A low hood covers the battery at the front of a rail vehicle. This part is its top and nose. Heights are above the rail, and depths are measured back from the vehicle's front face.

- It fits between two upright side sheets whose inner faces are 937 apart.
- At the front it ends just above a deck at 440, level with the front face.
- At the rear it ends just above a second deck at 555, 633 back.
- The battery below is 496 high, from 90 to 580 back; cables above it need another 20.
- A sloping panel with stop buttons rises behind the hood from 630 and must stay in view.
- The hood comes off whenever the battery is changed, so it should be light enough for two people with its sides.
- Rain must run off it, and it meets sparks.
- 20 a year, in customers' colours.

Rain, sparks and changing colours suit powder-coated steel, and a single curved-in-one-direction sheet needs only a brake. I use DC01, 1.5 thick, 937 wide, welded between its sides.

The top falls from 590 at its rear edge to 580 at the nose. That leaves at least 82 above the battery for the cables and stays 40 under the stop panel. From 140 back, the nose slopes down at about 45° to the front face. It clears the battery's upper front edge by about 23, and water runs forward off it. On a level top, rain would stand where the sheet sags; the fall of 10 in 475 takes it to the nose. I ask the sides' designer to raise their upper edges to match, by 10 at the rear of the top and by 1.1 at both ends.

The bend at the top of the nose has a 40 radius. At the rear a short lip turns down over the last 18 and stiffens that edge. The outer edges of both ends stop 2.3 above their decks. The ends are cut square to the sloping sheet, so their inner edges come lower, to 1.2 above the front deck and 1.6 above the rear one. With the outer edges only 1.2 up, the front end's inner edge would be just 0.1 clear, and would rub with paint on both parts.

The blank is about 705 long: 705 × 937 × 1.5 × 7.85 × 10⁻⁶ = 7.8 kg. There are no holes in it, and the fixings go on the sides, out of the weather.

The model, in FreeCAD:

```python
"""Hood skin.

x counts from the vehicle's middle and z from the rail; y runs toward the rear, with the vehicle's front face at -855.
"""

from math import sin, tan
import FreeCAD as App
import Part
from FreeCAD import Vector

T = 1.5  # cover sheet
Z_DECK = 440
Z_POD = 555
Z_HOOD, HOOD_FALL = 580, 10  # the top's height at the nose, and its fall from the rear edge, which drains it
END_GAP = 2.3  # from a deck to an end's outer edge; the inner one comes about 1 lower, as the ends are cut square
BODY_X = 470
FRONT_Y = -855
CROWN_R = 40
HOOD_REAR_Y, HOOD_NOSE_Y = -222, -715
Z = Vector(0, 0, 1)


def side(x):
    """Sketch in (y, z), facing +x."""
    return App.Placement(Vector(x, 0, 0), App.Rotation(Vector(1, 1, 1), 120))


def outline(*corners):
    """A closed sketch through corners (x, y); a third number rounds the corner, or chamfers it if negative."""
    points, edges, ends = [Vector(c[0], c[1], 0) for c in corners], [], []
    for k, (p, corner) in enumerate(zip(points, corners)):
        r = corner[2] if len(corner) > 2 else 0
        a, b = (points[k - 1] - p).normalize(), (points[(k + 1) % len(points)] - p).normalize()
        half = a.getAngle(b) / 2
        back = r / tan(half) if r > 0 else -r
        middle = p + (a + b).normalize() * (r / sin(half) - r) if r > 0 else None
        ends.append((p + a * back, middle, p + b * back))
    for (first, middle, last), following in zip(ends, ends[1:] + ends[:1]):
        if middle is not None:
            edges.append(Part.Arc(first, middle, last).toShape())
        elif (last - first).Length > 1e-6:
            edges.append(Part.makeLine(first, last))
        if (following[0] - last).Length > 1e-6:
            edges.append(Part.makeLine(last, following[0]))
    return Part.Face(Part.Wire(edges))


def bent(t, *corners):
    """The section of a bent sheet. The corners run along one face with the metal on their left; a third number is that face's radius."""
    points = [Vector(c[0], c[1], 0) for c in corners]
    ways = [(b - a).normalize() for a, b in zip(points, points[1:])]
    other = []
    for p, corner, a, b in zip(points, corners, ways[:1] + ways, ways + ways[-1:]):
        q = p + Z.cross(a + b) * (t / (1 + a.dot(b)))
        other.append((q.x, q.y, corner[2] + (-t if a.cross(b).z > 0 else t) if len(corner) > 2 else 0))
    return outline(*corners, *reversed(other))


FOLD = 2 * T  # outside radius of a sharp fold
SKIN_X = BODY_X - T
NOSE = (FRONT_Y, Z_DECK + END_GAP)
HOOD_LINE = [(HOOD_REAR_Y, Z_POD + END_GAP), (HOOD_REAR_Y - 18, Z_HOOD + HOOD_FALL, 2 * FOLD), (HOOD_NOSE_Y, Z_HOOD, CROWN_R), NOSE]

section = bent(T, *HOOD_LINE).transformed(side(-SKIN_X).toMatrix())

result = section.extrude(Vector(2 * SKIN_X, 0, 0))
Part.show(result)
```
